We need somewhere to put a combined satellite receiver and compass high on the boat, away from motor currents. Twelve a year.

It goes behind an upright aluminium bar, 4.8 mm thick. Two M5 screws already pass forward through the bar into a camera, 40 mm apart and level. They may hold your part too, and no other holes are allowed in the bar. Datum is the midpoint between those screws, on the bar's after face. The bar's top edge is 33 mm above it.

The compass is a disc 50 mm across and 14 mm high, 40 g, with two M4 threads 30 mm apart in its underside. It must lie level with the threads in line fore and aft, clear of the bar, and see as much sky as possible. Nothing magnetic may be used close to it. It stands in sun, rain and salt spray.

Forty grams needs only a small angle, and the compass rules out magnetic steel. One piece of 1.9 mm 5052-H32, laser cut and folded once, serves, with a white powder coat against the salt.

The upright flange is 43 mm deep with two 5.5 mm holes 40 mm apart, so the camera's screws clamp it to the bar. The shelf's top is 33 mm above those screws, level with the bar's edge, which puts the whole compass above the bar. That leaves over 24 mm between the screws' heads and the bend. A flange 22 mm deep would clear the heads too, but it would put the top of the compass at 26 mm, 7 mm below the bar's edge, and a little low sky ahead would be lost.

The shelf is 60 mm wide and reaches 60 mm aft. Two 4.5 mm holes at 18 and 48 mm from the bar centre the disc at 33 mm, 8 mm clear of it. The free corners have a 10 mm radius, as hands work near them.

The part in FreeCAD (millimetres):

```python
"""Compass shelf. x runs aft from the bar's after face and z runs up; the brief's datum is at x = 0, y = 0, z = 371 (CAMERA_Z)."""

import FreeCAD as App
import Part
from FreeCAD import Vector

SIDES = -1, 1
SHEET = 1.9
CLEAR = {4: 4.5, 5: 5.5}
CAMERA_Z = 371
CAMERA_SCREWS = 40
COMPASS_DX = 33
COMPASS_Z = 404  # level with the bar's top edge
COMPASS_SCREWS = 30
COMPASS_SHELF = (60, 60, 43)


def edges_at(shape, *centres):
    """The edges whose midpoints are at the given points."""
    return [e for e in shape.Edges if any(e.CenterOfMass.distanceToPoint(c) < 0.001 for c in centres)]


reach, width, high = COMPASS_SHELF
section = [
    (reach, COMPASS_Z),
    (0, COMPASS_Z),
    (0, COMPASS_Z - high),
    (SHEET, COMPASS_Z - high),
    (SHEET, COMPASS_Z - SHEET),
    (reach, COMPASS_Z - SHEET),
]
points = [Vector(x, -width / 2, z) for x, z in section]
shelf = Part.Face(Part.makePolygon(points + points[:1])).extrude(Vector(0, width, 0))

# The bend has an inside radius of one thickness
shelf = shelf.makeFillet(2 * SHEET, edges_at(shelf, Vector(0, 0, COMPASS_Z)))
shelf = shelf.makeFillet(SHEET, edges_at(shelf, Vector(SHEET, 0, COMPASS_Z - SHEET)))

# Corners of the free end
corners = [Vector(reach, s * width / 2, COMPASS_Z - SHEET / 2) for s in SIDES]
shelf = shelf.makeFillet(10, edges_at(shelf, *corners))

holes = []
for s in SIDES:
    compass = Vector(COMPASS_DX + s * COMPASS_SCREWS / 2, 0, COMPASS_Z - 2 * SHEET)
    holes.append(Part.makeCylinder(CLEAR[4] / 2, 4 * SHEET, compass))
    camera = Vector(-2 * SHEET, s * CAMERA_SCREWS / 2, CAMERA_Z)
    holes.append(Part.makeCylinder(CLEAR[5] / 2, 4 * SHEET, camera, Vector(1, 0, 0)))

result = shelf.cut(holes)
Part.show(result)
```
